Each hydraulic leg of a motion ride ends in a universal joint. This pin is the joint's fixed axis. Heights are from the joint's centre.

- A bracket holds the pin in two jaws bored 18 mm, from −42 to −23.65 and from 23.65 to 38 mm.
- Between them a block swivels about 21° each way on two plain bushes of 18.00 mm bore, 12 mm long, centred at ±17.5 mm.
- Below the bracket lies a 20 mm plate with an 18 mm recess, 4 mm deep, and then an M12 thread.
- A fork sweeps past above, 50 mm from the centre.
- The leg loads the joint with up to 13.7 kN.
- Tightening the pin must not pinch the jaws.
- 720 a year.

Bending sets the strength. Half of 13.7 kN acts 15.3 mm from the middle of the thicker jaw: 105 N·m on a 17.95 mm pin is 185 MPa. 42CrMo4 carries that with a wide margin. The diameter leaves 0.05 mm in the bushes.

The shank is 84.2 mm long, so its shoulder lands on the floor of the recess with 0.2 mm still free under the head. Tightening stretches only the thread and leaves the jaws alone. The shank also enters the recess, so it passes the side load to the plate and spares the thread.

The threaded end is 15.5 mm long with its relief groove, and stops 0.5 mm short of the plate's far side.

The pin is turned from 22 mm hexagon bar, which gives the head its flats for nothing. At 7 mm high, the head stays within 47 mm of the joint's centre, 3 mm inside the fork's sweep.

CAD program (CadQuery, mm):

```python
"""King pin."""

import math

import cadquery as cq

CLEVIS_FOOT = 42
CLEVIS_TOP = 38
PIN_D = 17.95
PIN_AF = 22
PIN_HEAD = 7
PIN_THREAD = 12
PIN_PILOT = 4
KING_SHANK, KING_THREAD_L = CLEVIS_FOOT + CLEVIS_TOP + PIN_PILOT + 0.2, 15.5


def turned(profile):
    """A piece revolved about z from its (radius, z) outline."""
    return cq.Workplane("XZ").polyline(profile).close().revolve(360, (0, 0, 0), (0, 1, 0))


def hexagon(af, height):
    """A hexagon on z = 0 with its corners chamfered on top."""
    return (
        cq.Workplane("XY")
        .polygon(6, af / math.cos(math.pi / 6))
        .extrude(height)
        .intersect(turned([(0, 0), (0.6 * af, 0), (0.6 * af, height - 0.06 * af), (af / 2 - 0.1, height), (0, height)]))
    )


PIN_RELIEF = (9.6, 2.15)


def pin_profile(shank, thread):
    """From the tip of the M12 thread to the underside of the head, at z = 0."""
    tip, r = -shank - thread, PIN_THREAD / 2
    return [
        (r - 1.2, tip),
        (r, tip + 1.2),
        (r, -shank - PIN_RELIEF[1]),
        (PIN_RELIEF[0] / 2, -shank - PIN_RELIEF[1]),
        (PIN_RELIEF[0] / 2, -shank),
        (PIN_D / 2 - 0.3, -shank),
        (PIN_D / 2, 0.3 - shank),
        (PIN_D / 2, 0),
    ]


shank = KING_SHANK
thread = KING_THREAD_L

result = turned([(0, -shank - thread), *pin_profile(shank, thread), (0, 0)]).union(hexagon(PIN_AF, PIN_HEAD))
```
